- When a tracked pool robot tips over a break in the floor, this part backs the track's lower run. One is needed on each side, so 240 a year.
- Datum: outer face of the side wall, machine's mid-length y = 0, pool floor z = 0.
- Track: soft plastic, running both ways at 0.2 m/s. Its guide rib lies 22.9 to 37.9 mm from the wall, top at z 25.8. Its round cleats lie 4.9 to 22.9 mm from the wall, tops at z 25.5. On flat floors it should run free.
- Wall: two 4.8 mm tapping screws come through at y ±28, z 34.6, and reach 19 mm past it.
- Load: 200 N upward, mostly on the guide rib, in water with grit.
- Room: y ±70, up to z 44, and 48 mm out from the wall.

The track rubs here under load with only water between, so the part is acetal, milled from a sawn block.

Its flat underside is at z 26.1. That leaves 0.3 mm over the guide rib and 0.6 mm over the cleats, so the track runs free until a crest lifts it. The block stands 38.1 mm out from the wall and just covers the rib, which ends at 37.9 mm. It is 90 mm long. Because the robot drives both ways, both ends rise 4 mm over 14 mm, with a 20 mm radius where the ramp begins, and no cleat meets a corner.

The load acts about 30 mm out and tries to tip the shoe up about its top edge. With 17 mm of height and the screws at mid-height, they share 200 × 30 / 8.5 = 710 N, or 355 N each. The pilot holes are 3.6 mm wide and 22 mm deep, so the screws use their full reach.

The model, in CadQuery:

```python
"""Track shoe. Here x runs along the machine (its y), y is the height above the pool floor (its z), and z points out from the wall's outer face."""

import cadquery as cq

AXLE_Z = 76
RIM_D = 109
TRACK_STRETCH = 0.5  # the track is this much smaller in radius than its wheels
CLEAT_D = 7
SHOE_L, SHOE_H, SHOE_W, SHOE_RAMP, SHOE_SCREW_Y = 90, 17, 38.1, (14, 4), 28  # it backs the track, which carries the robot over a slope's crest
SHOE_Z = AXLE_Z - RIM_D / 2 + TRACK_STRETCH + CLEAT_D / 2 + 0.6

SHOE_SCREWS = [(way * SHOE_SCREW_Y, SHOE_Z + SHOE_H / 2) for way in (-1, 1)]
WALL_PILOT, WALL_PILOT_DEPTH = 3.6, 20

half, (run, rise) = SHOE_L / 2, SHOE_RAMP
shoe = (
    cq.Workplane("XY")
    .polyline([
        (-half, SHOE_Z + rise),
        (run - half, SHOE_Z),
        (half - run, SHOE_Z),
        (half, SHOE_Z + rise),
        (half, SHOE_Z + SHOE_H),
        (-half, SHOE_Z + SHOE_H),
    ])
    .close()
    .extrude(SHOE_W)
    .edges("|Z and (<X or >X)")
    .fillet(3)
    .edges("|Z and <Y")
    .fillet(20)
)
pilots = cq.Workplane("XY").pushPoints(SHOE_SCREWS).circle(WALL_PILOT / 2).extrude(WALL_PILOT_DEPTH + 2)

result = shoe.cut(pilots)
```
